The cold head of a cryopump is bolted to the top of the vessel's neck. This part is the vessel's half of that joint. Its sealing face is the datum.
- Neck: 304 stainless tube, 139.7 mm outside, 3 mm wall, upper end 7 mm below the face. It needs 0.35 mm play on diameter and a permanent, vacuum-tight joint.
- Cold head: flat 180 mm flange, 6 mm thick at the rim, with eight 5.5 mm holes on 166 mm, the first at 22.5° to the motor's axis. Its spigot is 133.85 mm across and enters 4 mm.
- Seal: FKM O-ring, 134 × 3.5 mm.
- Vacuum of 1e-9 mbar inside.
- Worst lifting load, when the pump warms up: 20 kPa × 15,600 mm² = 312 N.
- Port fittings stand beside it, so stay within 100 mm of the axis.
- We build 300 pumps a year, with one in each.

This ring must take a weld below and still offer a true sealing face above. It is 304, like the neck, cut from plate and turned on both sides. Welding can pull a ring out of flat, so the face and the O-ring seat are finished on the welded vessel.

The seat is a step 143.4 mm across and 2.7 mm deep, open towards the bore. The cold head's spigot closes that side, so a simple step does the work of a groove. The 3.5 mm cord is squeezed by 0.8 mm, or 23%.

From below, a 140.05 mm socket 5 mm deep takes the neck. With 12 mm of thickness, 4.3 mm of metal remains between socket and seat.

Eight M5 threads go right through on 166 mm. They lie outside both seal and neck, so they open only to air and can't leak into the vacuum. Each carries 312 / 8 = 39 N of lift.

CAD program (build123d, mm):

```python
"""Neck flange."""

from math import cos, radians, sin
from build123d import *

GLAND = {1.5: (1.15, 2), 2: (1.5, 2.65), 2.5: (1.9, 3.3), 3.5: (2.7, 4.7)}  # O-ring cord: depth, width
WELD_FIT = 0.35
FLANGE_EDGE = 0.8
NECK_D = 139.7
NECK_SOCKET = 5
HEAD_D = 180
NECK_FLANGE_T = 12
NECK_BORE = 134
NECK_PCD = 166


def polar(r, *angles):
    return [(r * cos(radians(a)), r * sin(radians(a))) for a in angles]


def circle_of(r, n, start=0):
    return polar(r, *[start + i * 360 / n for i in range(n)])


NECK_SCREWS = circle_of(NECK_PCD / 2, 8, 22.5)


def rod(d, z0, z1, mode=Mode.ADD):
    with Locations((0, 0, (z0 + z1) / 2)):
        Cylinder(d / 2, abs(z1 - z0), mode=mode)


def bore(d, z0, z1):
    rod(d, z0, z1, Mode.SUBTRACT)


def holes(places, d, z0, z1, plane=Plane.XY):
    with Locations(plane), Locations(*places):
        bore(d, z0, z1)


def turned_neck_flange(stock=0):
    with BuildPart() as flange:
        rod(HEAD_D, -NECK_FLANGE_T, stock)
        chamfer(flange.edges().filter_by(GeomType.CIRCLE), FLANGE_EDGE)
        bore(NECK_BORE, -NECK_FLANGE_T, stock)
        bore(NECK_D + WELD_FIT, -NECK_FLANGE_T, NECK_SOCKET - NECK_FLANGE_T)
    return flange.part


depth, width = GLAND[3.5]
with BuildPart() as flange:
    add(turned_neck_flange())
    bore(NECK_BORE + 2 * width, -depth, 0)
    holes(NECK_SCREWS, 5, -NECK_FLANGE_T, 0)

result = flange.part
```
